On each side of a mobile robot, a swinging arm that carries a drive wheel turns on this fixed stub. Measured outward from the inner face of the frame's side plate, plate and doubler together fill 0 to 11.1 mm and have a 44.3 mm hole. The arm's two flanged bronze bushes have 30 mm bores with a 1.5 mm chamfer at the flanged mouth; their outer flange faces lie at 12.5 and 72.5 mm, and the arm wants 0.3 mm of end play at each. A 40 mm washer must hold the arm on, and the arm has to come off outward for service. The wheel's load, up to 1.35 kN, acts 145 mm from the datum. The arm swings 10° each way. Twenty are needed a year.

The stub is a cantilever, so its root decides the size. The load acts 133 mm outside the shoulder: 1.35 kN × 0.133 m = 180 N m. On a 29.9 mm journal that is 69 MPa, which leaves S355 a wide margin for kerbs; a 20 mm journal would already see 229 MPa.

It is turned from bar in one stepped shape. The 44 mm head passes through plate and doubler and is welded to both, so the moment enters two sheets 11.1 mm deep in all. It is flush with the plate inside and stands only 1.1 mm out of the doubler, under the bush's flange, which leaves no room for proper fillets. A 1 mm fillet there is 0.7 mm thick, and alone it would see 180 N m / (π/4 × 44² × 0.7 mm³) = 169 MPa before any kerb. So both seams are sunk: the head's inner end has a 3 mm chamfer, and the doubler's designer is asked for a 3 mm bevel at the outer face of its hole, which opens it to 50.3 mm there. Filled flush, each seam is at least 2.1 mm thick. Even alone, the outer one sees 56 MPa, and the inner one, 145 mm from the load, 1.35 kN × 0.145 m / (π/4 × 44² × 2.1 mm³) = 61 MPa. The head ends at 12.2 mm and the journal at 72.8 mm, which gives the 0.3 mm of play at each bush. A 1.5 mm fillet relieves the root and fits inside the bush's chamfer. An M8 thread, 18 mm deep in the free end, takes the washer's screw, and a 0.8 mm chamfer leads the bushes on.

CAD program (build123d, mm):

```python
"""Rear shaft. z runs outward from the robot's middle; the brief's datum, the side plate's inner face, lies at z = 122."""

import math
from build123d import *

PITCH = {2.5: 0.45, 3: 0.5, 4: 0.7, 5: 0.8, 6: 1, 8: 1.25, 10: 1.5, 12: 1.75}
TAP_DRILL = {2.5: 2.05, 3: 2.5, 4: 3.3, 5: 4.2, 6: 5, 8: 6.8, 10: 8.5}
DRILL_POINT = 140


def cos(a):
    return math.cos(math.radians(a))


def tan(a):
    return math.tan(math.radians(a))


def steps(start, *rungs, edge=0.5, bore=False):
    """(radius, z) points of a stepped shaft or bore from (diameter, end) pairs, with its standing corners chamfered."""
    way, points, z = (-1 if bore else 1), [], start
    for k, (d, end) in enumerate(rungs):
        for at, inward, near in ((z, 1, k - 1), (end, -1, k + 1)):
            rise = way * (d - rungs[near][0]) / 2 if 0 <= near < len(rungs) else math.inf
            size = min(edge, rise / 2, (end - z) / 3)
            corner = [(d / 2 - way * size, at), (d / 2, at + inward * size)] if size > 0 else [(d / 2, at)]
            points += corner[::inward]
        z = end
    return points


def arc_points(r0, z0, r1, z1, bulge):
    """A profile arc from one point to another, as three points; the middle one is marked."""
    span = math.hypot(r1 - r0, z1 - z0)
    return [(r0, z0), ((r0 + r1) / 2 + bulge * (z1 - z0) / span, (z0 + z1) / 2 - bulge * (r1 - r0) / span, "arc"), (r1, z1)]


FRAME_X = 122
BUSH_FLANGE = 2
END_PLAY = 0.6
SHAFT_TAP = (8, 18)
BLOCK_X = 136.5
BLOCK = (48, 48, 56)
STUB_D = 29.9
STUB_HEAD = 44
STUB_FILLET = 1.5
STUB_BEVEL = 3  # room for a flush weld to the side plate; the weld to the doubler lies in a bevel of the doubler's hole
STUB_SHOULDER, REAR_END = BLOCK_X - BUSH_FLANGE - END_PLAY / 2, BLOCK_X + BLOCK[2] + BUSH_FLANGE + END_PLAY / 2
REAR_SHAFT = dict(outer=[(STUB_HEAD / 2 - STUB_BEVEL, FRAME_X), (STUB_HEAD / 2, FRAME_X + STUB_BEVEL), *steps(FRAME_X, (STUB_HEAD, STUB_SHOULDER))[2:], *arc_points(STUB_D / 2 + STUB_FILLET, STUB_SHOULDER, STUB_D / 2, STUB_SHOULDER + STUB_FILLET, -STUB_FILLET * (1 - cos(45))),
                         (STUB_D / 2, REAR_END - 0.8), (STUB_D / 2 - 0.8, REAR_END)], taps=[(*SHAFT_TAP, REAR_END)])


def half_section(outer, bore=None, grooves=(), taps=()):
    """Half of a turned piece's section, in the XZ plane."""
    loop = [*outer, *(bore[::-1] if bore else [(0, outer[-1][1])])]
    if bore and bore[-1][0] == 0:
        loop[len(outer):len(outer)] = [(0, outer[-1][1])]
    elif not bore:
        loop.append((0, outer[0][1]))
    edges, k, place = [], 0, lambda q: (q[0], 0, q[1])
    loop.append(loop[0])
    while k < len(loop) - 1:
        curved = len(loop[k + 1]) == 3
        if curved:
            edges.append(Edge.make_three_point_arc(*map(place, loop[k:k + 3])))
        elif math.dist(loop[k], loop[k + 1]) > 1e-6:
            edges.append(Edge.make_line(place(loop[k]), place(loop[k + 1])))
        k += 1 + curved
    face = Face(Wire(edges))
    for d, z0, z1 in grooves:
        face = face.cut(Face(Wire.make_polygon([(d / 2, 0, z0), (d / 2 + 20, 0, z0), (d / 2 + 20, 0, z1), (d / 2, 0, z1)]))).faces()[0]
    return face


def drilled(d, depth, mouth=()):
    """The room of a blind drilled hole, from z = 0 downward."""
    points = [(0, 0), *(mouth or [(d / 2, 0)]), (d / 2, -depth), (0, -depth - d / 2 / tan(DRILL_POINT / 2))]
    return Solid.revolve(Face(Wire.make_polygon([(r, 0, z) for r, z in points])), 360, Axis.Z)


def drill_depth(m, depth):
    return depth + 3 * PITCH[m]


def tapped(m, depth):
    """The room of a blind tapped hole, from z = 0 downward."""
    return drilled(TAP_DRILL[m], drill_depth(m, depth), [(m / 2, 0), (m / 2, -depth), (TAP_DRILL[m] / 2, -depth)])


profile = REAR_SHAFT

with BuildPart() as p:
    revolve(half_section(**profile), Axis.Z)
    for m, depth, z in profile.get("taps", ()):
        with Locations(Location((0, 0, z), (180 * (z < profile["outer"][-1][1] - 1), 0, 0))):
            add(tapped(m, depth), mode=Mode.SUBTRACT)

result = p.part
```
